One end of a gear shaft's bore in a tool holder must be closed against coolant, and the same piece has to hold the shaft's 9 x 24 x 7 bearing endwise through a 0.5 mm shim ring, 17 x 24. From the housing's front face inward, the bore has an M26 x 1 thread for 8.5 mm, narrows to 24 mm at about 10.5 mm, and meets the shim at 19 mm. Bevel gears push outward with some 70 N. A fitter removes the piece to change the shim and so reset the gear mesh, then tightens it again to 4 N m; 300 a year are wanted. A second shim, under the cap at the shaft's other end, leaves the shaft 0.1 mm of end play.

The load is small but the depth matters, since it places the gear mesh. So the cap seats with a 28.5 mm head on the housing's face, and a spigot reaches exactly 19 mm in. The shim then sets the mesh. The shim at the other end must change by as much the other way: otherwise a thicker shim here uses up the shaft's 0.1 mm of play and then clamps the bearings endwise, and a thinner one adds to the play.

It is turned from C45 bar and blackened. The M26 x 1 thread is 7 mm long, with a relief under the head so that the head seats fully. The spigot is 23.85 mm across, a free fit in the 24 mm bore, with 0.15 mm of clearance.

An O-ring groove near the spigot's end, 20.8 mm at its floor, squeezes a 2 mm ring by a fifth. It seals the bore, so the thread needs no sealant and the cap comes undone again. A recess of 19 x 0.5 mm keeps the cap off the turning inner ring.

An M5 hole in the middle takes a stud and jam nut to turn it, which leaves the outside plain.

The part in CadQuery (millimetres):

```python
"""Bearing cap. z = 0 is the head's outer face and z runs into the bore; the housing's front face lies at z = 3.5."""

import cadquery as cq

EDGE, LEAD = 0.5, 0.3  # chamfers: EDGE on the thread's end, LEAD on the head's rim, the spigot's end and the M5 hole's mouth
LAY_BEARING_D = 24
GLAND_DEPTH = 1.6
GLAND_W = 2.6
RELIEF_W, RELIEF_DEPTH = 1.5, 0.7  # at the end of each fine thread
CAP_D, CAP_T = 28.5, 3.5
CAP_TAP_D, CAP_TAP_PITCH, CAP_TAP_L = 5, 0.8, 8  # a stud and jam nut in this hole turn the cap
CAP_THREAD_D, CAP_THREAD_L = 26, 7
CAP_SPIGOT_D, CAP_RECESS = LAY_BEARING_D - 0.15, (19, 0.5)
FRONT_SPIGOT_L = 12
CAP_GLAND_D, CAP_GLAND_AT = LAY_BEARING_D - 2 * GLAND_DEPTH, 17.5


def groove(d, depth, start, width):
    return (
        cq.Workplane("XY", origin=(0, 0, start))
        .circle(d / 2).circle(d / 2 - depth).extrude(width)
    )


def core_d(d, pitch):
    return round(d - pitch, 1)


def drill_depth(length, pitch):
    return length + 2 * pitch


def make_cap(spigot_l):
    return (
        cq.Workplane("XY")
        .circle(CAP_D / 2).extrude(CAP_T)
        .faces("<Z").edges().chamfer(LEAD)
        .faces(">Z").workplane().circle(CAP_THREAD_D / 2).extrude(CAP_THREAD_L)
        .faces(">Z").edges().chamfer(EDGE)
        .faces(">Z").workplane().circle(CAP_SPIGOT_D / 2).extrude(spigot_l)
        .faces(">Z").edges().chamfer(LEAD)
        .faces(">Z").workplane().hole(*CAP_RECESS)  # clears the bearing's inner ring
    )


cap = (
    make_cap(FRONT_SPIGOT_L)
    .cut(groove(CAP_THREAD_D, RELIEF_DEPTH, CAP_T, RELIEF_W))
    .cut(groove(CAP_SPIGOT_D, (CAP_SPIGOT_D - CAP_GLAND_D) / 2, CAP_GLAND_AT, GLAND_W))
    .faces("<Z").workplane().hole(CAP_TAP_D, CAP_TAP_L)
    .faces("<Z").workplane()
    .hole(core_d(CAP_TAP_D, CAP_TAP_PITCH), drill_depth(CAP_TAP_L, CAP_TAP_PITCH))
    .faces("<Z").edges(cq.selectors.RadiusNthSelector(0)).chamfer(LEAD)
)

result = cap
```
